This rod carries a propeller from a small motor down into a titration beaker. Heights are from the lower end of its only bearing, a 30 mm long bush with a 6.10 mm bore. Above it, a flexible coupling starts at 35.5 mm, with a 3 mm bore 9 mm deep and an M3 set screw at 39 mm; the motor's shaft ends at 45 mm. The propeller, 14 mm across and about 2 g, has its top face at -68 mm, with a blind M4 thread 9 mm deep. Speed is 2,600 rpm and peak torque 10 mN m. The lower part stands in acids, alkalis and salt solutions, and must not give metal to the sample. Quantity: 100 a year.

Stiffness, a true surface in the bush and a clean sample are what count here. I start from 6 mm ground bar in 316 stainless, so the bearing surface comes finished and only the ends are turned. The wet end is coated with 25 µm of parylene C over a silane primer, from the face of the lower shoulder up to 5 mm below the bush, which keeps the solution off the metal. PTFE this thin is porous and would let acid through to the steel; parylene is laid down from vapour and closes without pinholes. Each rod is checked for pinholes with a wet-sponge tester. At 6.05 mm the coated length still passes through the 6.10 mm bush.

The rod is 120 mm long. Its top 9 mm is turned down to 3 mm for the coupling and stops 1 mm short of the motor's shaft. At 10 mN m this neck sees about 2 MPa in torsion. At the bottom are 6.5 mm of M4 thread and a 1.5 mm relief of 3 mm diameter, so the propeller seats squarely on the 6 mm shoulder and covers the bare end.

About 75 mm hangs below the bush. With the propeller's 2 g its bending frequency is near 600 Hz, far above the 43 Hz it turns at.

The part in FreeCAD (millimetres):

```python
"""Stirrer rod, upright as in use. The lower end of the bush, from which the brief measures, is at z = 356."""

import FreeCAD as App
import Part
from FreeCAD import Vector

EDGE = 0.3  # lead-in on turned pieces and seats, and the break of cut edges that a hand meets
PROBE_END = 274
STIRRER_MOTOR_Z = 411
PROPELLER_H = 14
PROPELLER_THREAD = 8
ROD_END = PROBE_END + PROPELLER_H - PROPELLER_THREAD
STIRRER_SHAFT_L = 10
ROD_STUB_D = 3
STIRRER_COUPLING = (12, 391.5, 409.5)
STIRRER_ROD = (ROD_END, [(4, ROD_END + PROPELLER_THREAD - 1.5), (3, ROD_END + PROPELLER_THREAD), (6, STIRRER_COUPLING[1] - 0.5), (ROD_STUB_D, STIRRER_MOTOR_Z - STIRRER_SHAFT_L - 1)])


def stepped(start, steps):
    """The (radius, z) line of a row of diameters, its proud corners broken."""
    line = []
    for k, (d, end) in enumerate(steps):
        before = k == 0 or d - steps[k - 1][0] > 2.5 * EDGE
        after = k == len(steps) - 1 or d - steps[k + 1][0] > 2.5 * EDGE
        r = d / 2
        line += [(r - EDGE, start), (r, start + EDGE)] if before else [(r, start)]
        line += [(r, end - EDGE), (r - EDGE, end)] if after else [(r, end)]
        start = end
    return line


def half_section(shape):
    """The sketch that a turned piece is revolved from."""
    start, outside = shape
    top = outside[-1][1]
    line = [(0, start)] + stepped(start, outside) + [(0, top), (0, start)]
    return Part.Face(Part.makePolygon([Vector(r, 0, z) for r, z in line]))


result = half_section(STIRRER_ROD).revolve(Vector(0, 0, 0), Vector(0, 0, 1), 360)
Part.show(result)
```
